This shaft carries the rotor of a washed-down servo motor, turns at up to 4,500 rpm and gives 14 N m at peak. Zero is the mounting face. In front of it stands the customer's end: 19 k6 by 40 mm, with a 6 x 6 x 25 key and an M6 centre hole. Behind it come a seal sleeve of 21 mm bore (0 to 9 mm), a 25 mm bearing (12 to 27 mm) that must locate the shaft both ways, and a core of stamped sheets (47 to 103 mm) with a 33 mm bore and a tab 4.8 mm wide and 2 mm deep. A 5 mm ring of 31 mm bore sits at each end of the core. A 20 mm bearing follows (132 to 146 mm), and an encoder with a 9.25 mm 1:10 taper and an M5 screw enters the rear end at 166 mm. A belt pulls with 600 N at 20 mm in front, and thrust is 250 N. The yearly need is 1,200.

The front end is washed, so the shaft is 316. The belt gives 600 x 20 = 12,000 N mm at the root of the 19 mm end, which bends it with 18 MPa, and the peak torque of 14 N m adds 10 MPa of shear. Together they count as 25 MPa. That is the worst section: the inner end of the 21 mm seat, with 600 x 29 = 17,400 N mm and the same torque, comes to 23 MPa. 316 yields at about 200 MPa, so this soft steel is strong enough.

The diameters rise from both ends toward the core: 19, 21, 25 and 31 mm from the front, and 16, 20, 27 and 31 mm from the rear. Each fitted piece slides freely until it reaches its own seat. The front bearing sits against the 31 mm step, and a groove at its other side takes a circlip, so thrust is held both ways.

The core's keyway is 5 mm wide and 2.5 mm deep. It runs out into the 27 mm neck, so the sheets slide on from the rear.

The part is turned from bar, and its seats are ground between centres. For this both ends have a 60 degree cone: one at the mouth of the M6 hole, and one at the mouth of the encoder's taper.

CAD program (build123d, mm):

```python
"""Shaft. Each end has a 60 degree seat for the centres that carry it while it is ground, balanced and run into the stator."""

import math
from functools import cache
from build123d import *

SHAFT_D, SHAFT_L = 19, 40
KEY_W, KEY_L, KEY_DEPTH, KEY_FROM = 6, 25, 3.5, 10
KEYWAY_W = KEY_W - 0.02  # P9
END_THREAD, END_PITCH, END_SINK = 6, 1, 9.6
END_DEPTH, END_DRILL, END_NECK_D, END_NECK_L, CENTRE_ANGLE = 16, 21, 6.4, 5, 60
PRESS, RING_PRESS = 0.035, 0.06  # the wear sleeve, H6/p6, and the balance rings, H8/s6, at their tightest
BEARING_PRESS = 0.01
BOND_PLAY = 0.1
LEAD_IN, EDGE = 0.5, 0.3  # chamfers
SLEEVE_BORE, SLEEVE_END = 21, -9
FRONT_BEARING = dict(bore=25, outside=52, width=15, ring=33.6)  # 6205-2Z C4, since the warm 316 shaft swells its inner ring
FRONT_SEAT = -12
FRONT_BACK = FRONT_SEAT - FRONT_BEARING["width"]
SHAFT_CLIP = dict(groove=23.9, slot=1.3, thick=1.2, lug=4.4, back=3, hole=2, gap=4.2)  # DIN 471 25 x 1.2
SHEET, SHEETS, STACK_FRONT = 0.35, 160, -47
STACK = SHEET * SHEETS
STACK_BACK = STACK_FRONT - STACK
CORE_BORE = 33
CORE_KEY_W = 5
CORE_KEY_DEPTH = 2.5
BALANCE_BORE, BALANCE_T = 31, 5
NECK_D, NECK_START = 27, STACK_BACK - BALANCE_T - 1
REAR_BEARING = dict(bore=20, outside=47, width=14, ring=28.6)  # 6204-2Z C3
REAR_SEAT = -132
REAR_BACK = REAR_SEAT - REAR_BEARING["width"]
STUB_D, SHAFT_BACK, CENTRE_D = 16, -166, 10.5
TAPER_D = 9.25
TAPER = 1 / 10
TAPER_DEPTH = 11
TAPER_SCREW = 5
TAPER_PITCH = 0.8
TAPER_TAP = 10


def C(size):
    """A chamfered corner."""
    return ("C", size)


def outline(corners, plane=Plane.XY):
    """A face through corners (x, y), (x, y, R(..)) or (x, y, C(..))."""
    with BuildSketch(plane) as sketch:
        Polygon(*[c[:2] for c in corners], align=None)
        for x, y, (kind, size) in [c for c in corners if len(c) == 3]:
            corner = sketch.vertices().sort_by_distance((x, y, 0))[0]
            (fillet if kind == "R" else chamfer)(corner, size)
    return sketch.sketch


def half_section(corners):
    """The half section of a round piece, through corners (diameter, z)."""
    return outline([(d / 2, *rest) for d, *rest in corners], Plane.XZ)


def drill_depth(depth, pitch):
    """A blind hole is drilled three pitches deeper than its thread."""
    return depth + math.ceil(3 * pitch * 2) / 2


def point_h(d):
    return d / 2 * math.tan(math.radians(20))


def centre_h(d):
    """How deep a centre's cone goes until it is d narrower."""
    return d / 2 / math.tan(math.radians(CENTRE_ANGLE / 2))


def tap_drill(d, pitch):
    return round(d - pitch + 0.01, 1)


@cache
def tapped_hole(d, pitch, depth):
    """The room of a blind tapped hole, from z = 0 down, with its countersink and the drill's point."""
    core, deep, mouth = tap_drill(d, pitch), drill_depth(depth, pitch), d + 0.4
    with BuildPart() as hole:
        revolve(half_section([(0, 0), (mouth, 0), (d, (d - mouth) / 2), (d, -depth), (core, -depth), (core, -deep), (0, -deep - point_h(core))]), Axis.Z)
    return hole.part


def ring(outside, bore, z0, z1):
    with BuildPart() as piece:
        with BuildSketch(Plane.XY.offset(z0)):
            Circle(outside / 2)
            Circle(bore / 2, mode=Mode.SUBTRACT)
        extrude(amount=z1 - z0)
    return piece.part


SHAFT_SEATS = {
    "extension": (SHAFT_D + BEARING_PRESS, SHAFT_L, 0),
    "sleeve": (SLEEVE_BORE + PRESS, 0, SLEEVE_END),
    "front bearing": (FRONT_BEARING["bore"] + BEARING_PRESS, SLEEVE_END, FRONT_BACK),
    "front ring": (BALANCE_BORE + RING_PRESS, FRONT_BACK, STACK_FRONT),
    "core": (CORE_BORE - BOND_PLAY, STACK_FRONT, STACK_BACK + LEAD_IN),
    "rear ring": (BALANCE_BORE + RING_PRESS, STACK_BACK, NECK_START),
    "neck": (NECK_D, NECK_START, REAR_SEAT),
    "rear bearing": (REAR_BEARING["bore"] + BEARING_PRESS, REAR_SEAT, REAR_BACK + 0.5),
    "stub": (STUB_D, REAR_BACK + 0.5, SHAFT_BACK),
}
CORE_KEY_FROM, CORE_KEY_TO = STACK_FRONT + CORE_KEY_W / 2, NECK_START - CORE_KEY_W


def shaft_steps(names, end):
    """The corners of these seats, from the front end (1) or the rear end (-1) inward, each with its lead-in."""
    corners = []
    for name in names:
        d, start, stop = SHAFT_SEATS[name][0], *SHAFT_SEATS[name][1:][::end]
        corners += [(d, start, C(1 if name == "extension" else EDGE)), (d, stop)]
    return corners


SHAFT_FRONT = shaft_steps(["extension", "sleeve", "front bearing", "front ring"], 1)
SHAFT_REAR = [*shaft_steps(["stub", "rear bearing", "neck", "rear ring"], -1), *[(CORE_BORE - BOND_PLAY, z) for z in SHAFT_SEATS["core"][:0:-1]]]
TAPER_FLOOR = SHAFT_BACK + TAPER_DEPTH
TAPER_BORE = [(TAPER_D, SHAFT_BACK), (TAPER_D - TAPER * TAPER_DEPTH, TAPER_FLOOR)]

with BuildPart() as shaft:
    core, drilled = tap_drill(END_THREAD, END_PITCH), SHAFT_L - END_DRILL
    end_hole = [(0, drilled - point_h(core)), (core, drilled), (core, SHAFT_L - END_DEPTH), (END_THREAD, SHAFT_L - END_DEPTH), (END_THREAD, SHAFT_L - END_NECK_L),
                (END_NECK_D, SHAFT_L - END_NECK_L), (END_NECK_D, SHAFT_L - centre_h(END_SINK - END_NECK_D)), (END_SINK, SHAFT_L)]
    revolve(half_section([*end_hole, *SHAFT_FRONT, *SHAFT_REAR[::-1], *TAPER_BORE, (0, TAPER_FLOOR)]), Axis.Z)
    revolve(half_section([(0, SHAFT_BACK), (CENTRE_D, SHAFT_BACK), (0, SHAFT_BACK + centre_h(CENTRE_D))]), Axis.Z, mode=Mode.SUBTRACT)
    add(ring(BALANCE_BORE, SHAFT_CLIP["groove"], FRONT_SEAT, FRONT_SEAT + SHAFT_CLIP["slot"]), mode=Mode.SUBTRACT)
    with Locations(Location((0, 0, TAPER_FLOOR), (180, 0, 0))):
        add(tapped_hole(TAPER_SCREW, TAPER_PITCH, TAPER_TAP), mode=Mode.SUBTRACT)
    with BuildSketch(Plane((0, SHAFT_D / 2 - KEY_DEPTH, KEY_FROM + KEY_L / 2), x_dir=(0, 0, 1), z_dir=(0, 1, 0))):
        SlotOverall(KEY_L, KEYWAY_W)
    # The keyway for the laminations' tabs runs out to the rear
    with BuildSketch(Plane((0, CORE_BORE / 2 - CORE_KEY_DEPTH, (CORE_KEY_FROM + CORE_KEY_TO) / 2), x_dir=(0, 0, 1), z_dir=(0, 1, 0))):
        SlotOverall(CORE_KEY_FROM - CORE_KEY_TO, CORE_KEY_W)
    extrude(amount=KEY_W, mode=Mode.SUBTRACT)

result = shaft.part
```
